A removable panel is needed in the floor of a bus doorway, over a wheelchair ramp's drive, and wheelchairs roll across it with up to 1300 N on one wheel. Distances run inboard from the toe of the door beam and sideways from the centre line: the panel can rest on a front ledge as far as 41 mm, a cross wall at 192 to 195, a rear ledge from 387 to 452, and side flanges 305 to 355 out, and its top must lie flush with a fixed floor plate 5 mm above these seats. That plate's screws stand 339 out at 23, 214 and 404 mm, and also 121 near and 73 far at 404; the front ledge has M4 threads at 23 mm, 121 near and 73 far, hooks fixed under the panel hold its rear, and a 27 × 35 mm wiring window is wanted 362.5 mm in and 176.5 near. The floor gets wet and salty, and 800 are made a year.

Wheel load and a flush top settle the plate. It is 5 mm 5052-H32 aluminium, cut flat, countersunk and anodised. The widest gap between seats is 192 mm, so a 1300 N wheel gives 1300 × 192 / 4 = 62 N m. Over a strip about as wide as the gap that is 78 MPa, half the yield stress.

The sides run 324 mm from the centre line, inside the floor plate's screws. Between those screws, two teeth a side reach out to 358 mm and rest across the full width of the flanges. Two notches in the rear edge leave the floor plate its land round the two inner screws.

Two countersunk holes take M4 screws at the front. Two shallow notches in the front edge let a screwdriver lift the panel. The outline's corners are rounded to R6, except along the front edge.

CAD program (FreeCAD, mm):

```python
"""Access cover. x runs outboard, with the toe of the door beam at x = -83; y runs from the centre line to the far side, z up from the seats."""

import FreeCAD as App
import Part
from FreeCAD import Vector

SIDES = (-1, 1)  # near, far
CLEAR, SUNK = {4: 4.5, 5: 5.5, 6: 6.6}, {4: 9, 5: 11.2}  # clearance holes and countersinks, by screw
PANEL = 5
FRONT = -84
COVER_REAR, COVER_Y, TOOTH_Y, TOOTH_X, NOTCH_X, NOTCH_Y = -504, 324, 358, (-392, -202), -459, (-115, 71)
WINDOW, WINDOW_SIZE, PRY_Y = (-445.5, -176.5), (27, 35), 193
COVER_SCREWS = [(-106, -121), (-106, 73)]


def panel_block(x, y, length, width):
    return Part.makeBox(length, width, PANEL, Vector(x - length / 2, y - width / 2, 0))


def cover_outline():
    edge = [(x + step, y) for x in TOOTH_X for step, y in ((-47.5, COVER_Y), (-27, TOOTH_Y), (27, TOOTH_Y), (47.5, COVER_Y))]
    edge = [(COVER_REAR, COVER_Y), *edge, (FRONT - 0.5, COVER_Y)]
    notches = [panel_block((COVER_REAR + NOTCH_X) / 2, y, NOTCH_X - COVER_REAR, 45) for y in NOTCH_Y]
    points = [Vector(x, y, 0) for x, y in [*edge, *[(x, -y) for x, y in edge[::-1]]]]
    outline = Part.Face(Part.makePolygon(points + points[:1])).extrude(Vector(0, 0, PANEL))
    outline = outline.cut(notches)
    # upright edges, except the two front corners
    corners = [
        e for e in outline.Edges
        if e.BoundBox.ZLength > PANEL / 2 and e.CenterOfMass.x < FRONT - 1
    ]
    return outline.makeFillet(6, corners)


def cover_plate():
    window = panel_block(*WINDOW, *WINDOW_SIZE)
    # pry notches
    pry = [panel_block(FRONT, s * PRY_Y, 8, 14) for s in SIDES]
    return cover_outline().cut([window, *pry])


screws = COVER_SCREWS
size = 4

holes = []
for x, y in screws:
    depth = (SUNK[size] - CLEAR[size]) / 2  # 90 degree countersink
    holes.append(
        Part.makeCylinder(CLEAR[size] / 2, PANEL, Vector(x, y, 0)).fuse(
            Part.makeCone(CLEAR[size] / 2, SUNK[size] / 2, depth, Vector(x, y, PANEL - depth))
        )
    )

result = cover_plate().cut(holes)
Part.show(result)
```
